A pole-mounted 27 kV fuse hangs on one insulating column. An earthed steel fitting holds the column by its middle, and either end may be live. Design the column. Heights are from the middle of its axis.

- Earthed fitting: enters from the rear at height 0, square to the axis. It has an 18 mm grooved shank and a 28 mm paddle that ends 12 mm beyond the axis.
- End fittings: 18 mm rods on the axis with feet 35.3 mm wide. Their inner ends are 124.4 mm above and 111.9 mm below the middle. Each bends forward, still round at 22 mm from the axis, and from 44 mm on is a flat arm, 35.3 × 7.2 mm, with its outer face at +184 or -171.5 mm.
- Creepage from each end fitting to the middle one: at least 280 mm. Impulse: 125 kV.
- Loads, both taken as square to the axis: 185 N at +130 mm and 100 N at +221 mm.
- Width: at most 130 mm.
- Decades of sun, rain, ice and occasional arc gas.
- 20,000 a year.

Sun and arc gas don't age glazed porcelain, so the column is porcelain, turned from an extruded pug and then fired. The loads suit it: in the 64 mm core beside the band they give (185 × 99 + 100 × 190) / 25,700 mm³, about 1.5 MPa.

Creepage sets the outline. Each half has five sheds of 108 mm and an outermost one of 90 mm. The lower half is the shorter, with 125 mm along the axis and 246 mm out and back over the sheds. Rounded edges take off about 40 mm, which leaves roughly 330 mm.

The three fittings sit in separate blind cavities, with at least 85 mm of solid porcelain along the axis between the middle one and either end one. The cavities are 42 and 44 mm across, much looser than the steel, because firing scatters sizes by about 3%, or 1.3 mm here. Cement fills the difference. Along the column the same 3% moves the slots' floors out by 5.1 mm at the top and 4.7 mm at the bottom. Flat floors would clear the rods by only 3 mm at the bend, so a long piece would foul them by about 2 mm. The floors can't simply go deeper, as the lower one is only 2.9 mm from the head's edge. Instead, both slope toward the middle under the bend, 1 in 4: the slope starts 33 mm ahead of the axis and is 3 mm deep at the cavity's front edge, 21 mm ahead. A long piece then clears the rods by at least 0.6 mm there and 0.4 mm at their inner ends, and the head's edge and the creepage are untouched. The slopes are 32 mm wide, which is enough for the rods there; across the slots' full 42 mm they would thin the lower head beside the slot's walls from about 4.5 to 2.7 mm. Cement poured level with the floors fills them. Four scallops, 3 mm deep, in each wall key the cement against pull and twist. An 87 mm band thickens the column round the side cavity.

The part in CadQuery (millimetres):

```python
"""Insulator."""

import cadquery as cq

END_Z, HEAD_D, HEAD_Z, CORE_D, BAND_D, BAND_Z = 192, 78, 151, 64, 87, 31
SHED_D, LAST_SHED_D, SHED_Z, SHED_PITCH, SHEDS, DROOP = 108, 90, 42, 19, 6, 2
SIDE_CAVITY_D, SIDE_MOUTH_X = 44, -37
END_CAVITY_D, END_CAVITY_L, SIDE_CAVITY_L, SLOT_ROOM = 42, 48, 54, 12
SLOPE_X, SLOPE_H, SLOPE_W = 33, 8.25, 32  # where the slope in a slot's floor starts, its depth at the axis, and its width
SCALLOPS, SCALLOP_R, SCALLOP_H, SCALLOP_DEPTH = 4, 8, 3, 35  # keys for the cement in each cavity's wall
FLAT_T = 7.2
TOP_SEAT = 184
LOW_SEAT = -171.5
TOP_ARM_Z, LOW_ARM_Z = TOP_SEAT - FLAT_T / 2, LOW_SEAT + FLAT_T / 2


def rounded(corners):
    """A face from corners (u, v) or (u, v, radius)."""
    points = [c[:2] for c in corners]
    outline = cq.Sketch().polygon(points + points[:1])
    for u, v, radius in [c for c in corners if c[2:]]:
        outline = outline.reset().vertices(cq.selectors.NearestToPointSelector((u, v, 0))).fillet(radius)
    return outline.reset()


def cavity(d, length):
    """The room for cement under z = 0; scallops in its wall hold the plug against pull and twist."""
    scallops = (
        cq.Workplane(origin=(0, 0, -SCALLOP_DEPTH))
        .polarArray(SCALLOP_R - SCALLOP_H - d / 2, 45, 360, SCALLOPS)  # negative: the seams face the axis
        .sphere(SCALLOP_R)
    )
    return cq.Workplane().circle(d / 2).extrude(-length).union(scallops).val()


SIDE_MOUTH = cq.Location((SIDE_MOUTH_X, 0, 0), (0, -90, 0))
ENDS = [cq.Location((0, 0, TOP_ARM_Z)), cq.Location((0, 0, LOW_ARM_Z), (180, 0, 0))]

core, head, band = CORE_D / 2, HEAD_D / 2, BAND_D / 2


def sheds(side):
    corners = []
    for k in range(SHEDS)[::side]:
        z, rim = side * (SHED_Z + k * SHED_PITCH) - DROOP, (SHED_D if k < SHEDS - 1 else LAST_SHED_D) / 2
        corners += [(core, z - 4.5, 2.5), (rim, z - 4, 3.5), (rim, z + 3, 3.5), (core, z + 6.5, 3)]
    return corners


profile = rounded([(0, -END_Z), (head, -END_Z, 10), (head, -HEAD_Z - 2, 4), (core, -HEAD_Z, 2), *sheds(-1),
                   (core, -BAND_Z, 2), (band, 4 - BAND_Z, 9), (band, BAND_Z - 4, 9), (core, BAND_Z, 2),
                   *sheds(1), (core, HEAD_Z, 2), (head, HEAD_Z + 2, 4), (head, END_Z, 10), (0, END_Z)])
insulator = cq.Workplane("XZ").placeSketch(profile).revolve(360, (0, 0, 0), (0, 1, 0))

side_mouth = cq.Workplane(cq.Plane(SIDE_MOUTH)).circle(SIDE_CAVITY_D / 2).extrude(band)
insulator = insulator.cut(side_mouth).cut(cavity(SIDE_CAVITY_D, SIDE_CAVITY_L).moved(SIDE_MOUTH))

slope = (  # room under the insert's bend, for a piece that fires 3% long; it crosses the slot's floor at SLOPE_X
    cq.Workplane("XZ", origin=(0, SLOPE_W / 2, 0))
    .polyline([(0, -SLOPE_H), (2 * SLOPE_X, SLOPE_H), (0, SLOPE_H)])
    .close()
    .extrude(SLOPE_W)
    .val()
)

for floor in [end * cq.Location((0, 0, -SLOT_ROOM)) for end in ENDS]:
    slot = (  # the slot that the insert's arm leaves by
        cq.Workplane(cq.Plane(floor))
        .center(head / 2, 0)
        .slot2D(head + END_CAVITY_D, END_CAVITY_D)
        .extrude(END_CAVITY_L)
    )
    insulator = insulator.cut(slot).cut(cavity(END_CAVITY_D, END_CAVITY_L).moved(floor)).cut(slope.moved(floor))

result = insulator
```
